The back of a press-fit connector cage is open so that the connector can slide in, and this part closes it afterwards and holds the connector's back, 64.7 behind the mouth, when two modules push it rearward with 18 N each. The cage is 14.5 mm wide and 25.5 high outside, in 0.25 sheet, and ends 64.5 behind its mouth; keys reach 0.5 further back, 2.0 wide on each wall at heights of 3.05, 11.75 and 20.45 above the underside and 3.0 wide on the roof at 3.6 either side of centre, and the top and bottom wall keys are long enough to fold over. Each wall also has a spring lance, 1.1 wide at height 23.35, whose free end points forward, 54.5 behind the mouth, and stands out 0.3, while the host board, 0.5 below the cage, offers three plated 0.95 holes at 4 mm spacing in a row 64.9 back; yearly need is 300,000.

Closing three edges and gripping the board from one blank suits folded nickel silver, 0.25 thick, from a progressive die.

The back carries a cap that runs 13.7 forward over the roof, and side flanges 3.5 deep that lap the walls. Skirts hang from the cap, each with a window of 2.35 x 1.6. As the cover slides on, the skirts press the lances in until they spring out into the windows, with 0.25 between the lance's end and the window's front edge. If the lances alone took both modules' push, each would see 18 / (1.1 x 0.25) = 65 MPa.

Slots 2.1 and 3.1 long in the rear folds take the keys with 0.05 of play at each end. The four long keys are then folded over the back and hold it directly. Three eye-of-needle pins, about 1.13 wide at the eye, press into the 0.95 holes and ground the rear edge. Reliefs separate the folds at the corners.

The part in CadQuery (millimetres):

```python
"""Rear cover.

The origin is the middle of the cage's mouth, 12.75 above its underside; the cage runs back along -x.
"""

import cadquery as cq

T, BEND_R, PLAY = 0.25, 0.25, 0.05
CORNER = BEND_R + T
PORT_W = 14.0
LENGTH, HEIGHT = 65, 25.5
TOP, INNER, OUTER = HEIGHT / 2, PORT_W / 2, PORT_W / 2 + T
BACK = CORNER - LENGTH  # rear edge of the shell
PIN_L, PIN_EYE, PIN_LEG, STANDOFF, SHOULDER_W = 3.0, 1.15, 0.3, 0.5, 1.3
SEAT = -TOP - STANDOFF  # top of the host board
COVER_PINS = [-4, 0, 4]
LANCE_X = -56.6
LANCE_Z = 10.6
LANCE_L = 2.1
LANCE_W = 1.1
WINDOW = (LANCE_Z - LANCE_W / 2 - T, LANCE_Z + LANCE_W / 2 + T)
CAP_END, SKIRT_Z, SIDE_END, SIDE_TOP, EAR_H = -51.3, 9.3, -61.5, 10.45, 1.0
SIDE_KEYS, SIDE_KEY_W = [-9.7 + 8.7 * i for i in range(3)], 2.0
ROOF_KEYS, ROOF_KEY_W = [-3.6, 3.6], 3.0


def span(x0, x1, y0, y1, z0, z1):
    """Box between three pairs of limits."""
    return cq.Workplane("XY", origin=(x0, y0, z0)).box(x1 - x0, y1 - y0, z1 - z0, centered=False)


def folded(outer, inner, bends):
    """Bent sheet between an outer and an inner box, with rounded bends."""
    return outer.edges(bends).fillet(CORNER).cut(inner.edges(bends).fillet(BEND_R))


def cage_pin():
    """A cage pin under its standoff shoulder; the origin is on the host board."""
    length = PIN_L - STANDOFF
    neck, tip, middle = 0.28 * PIN_EYE, 0.15 * PIN_EYE, -0.48 * length
    side = [(neck, 0), (neck, -0.15 * length), (0.56 * PIN_EYE, middle), (tip, -length)]
    pin = (
        cq.Workplane("YZ")
        .polyline(side[::-1] + [(-u, v) for u, v in side])
        .close()
        .extrude(T)
        .edges("|X")
        .filter(lambda e: abs(e.Center().z - middle) < PLAY)
        .fillet(PIN_EYE)
    )
    eye = (
        cq.Workplane("YZ")
        .center(0, middle)
        .ellipse(PIN_EYE / 2 - PIN_LEG, 0.26 * length)
        .extrude(T)
    )
    shoulder = span(0, T, -SHOULDER_W / 2, SHOULDER_W / 2, 0, STANDOFF + CORNER)
    return pin.cut(eye).union(shoulder)


skirt = BACK + T
cover = folded(
    span(-LENGTH, CAP_END, T - INNER, INNER - T, -TOP, TOP + T),
    span(T - LENGTH, CAP_END, T - INNER, INNER - T, -TOP, TOP),
    "|Y and <X and >Z",
)

# Skirts, whose windows snap over the lances of the shell
skirts = folded(
    span(skirt, CAP_END, -OUTER - T, OUTER + T, SKIRT_Z, TOP + T),
    span(skirt, CAP_END, -OUTER, OUTER, SKIRT_Z, TOP),
    "|X and >Z",
)
cover = (
    cover.union(skirts)
    .cut(span(skirt, SIDE_END + T, -OUTER - T, OUTER + T, SKIRT_Z, SIDE_TOP + T))
    .cut(span(LANCE_X, LANCE_X + LANCE_L + T, -OUTER - T, OUTER + T, *WINDOW))
)

sides = folded(
    span(-LENGTH, SIDE_END, -OUTER - T, OUTER + T, -TOP, SIDE_TOP),
    span(T - LENGTH, SIDE_END, -OUTER, OUTER, -TOP, SIDE_TOP),
    "|Z and <X",
)
cover = cover.union(sides.edges("|Y and >X").fillet(0.7))

cover = cover.union(
    span(-LENGTH, T - LENGTH, -OUTER - T, OUTER + T, TOP - CORNER - EAR_H, TOP - CORNER)
)
for y in COVER_PINS:
    cover = cover.union(cage_pin().translate((-LENGTH, y, SEAT)))

# Slots for the keys of the shell
side_slots = (
    cq.Workplane("YZ", origin=(-LENGTH, 0, 0))
    .pushPoints([(y, z) for y in (-OUTER, OUTER) for z in SIDE_KEYS])
    .rect(2 * (T + PLAY), SIDE_KEY_W + 2 * PLAY)
    .extrude(CORNER)
)
roof_slots = (
    cq.Workplane("YZ", origin=(-LENGTH, 0, 0))
    .pushPoints([(y, TOP) for y in ROOF_KEYS])
    .rect(ROOF_KEY_W + 2 * PLAY, 2 * (T + PLAY))
    .extrude(CORNER)
)

result = cover.cut(side_slots).cut(roof_slots)
```
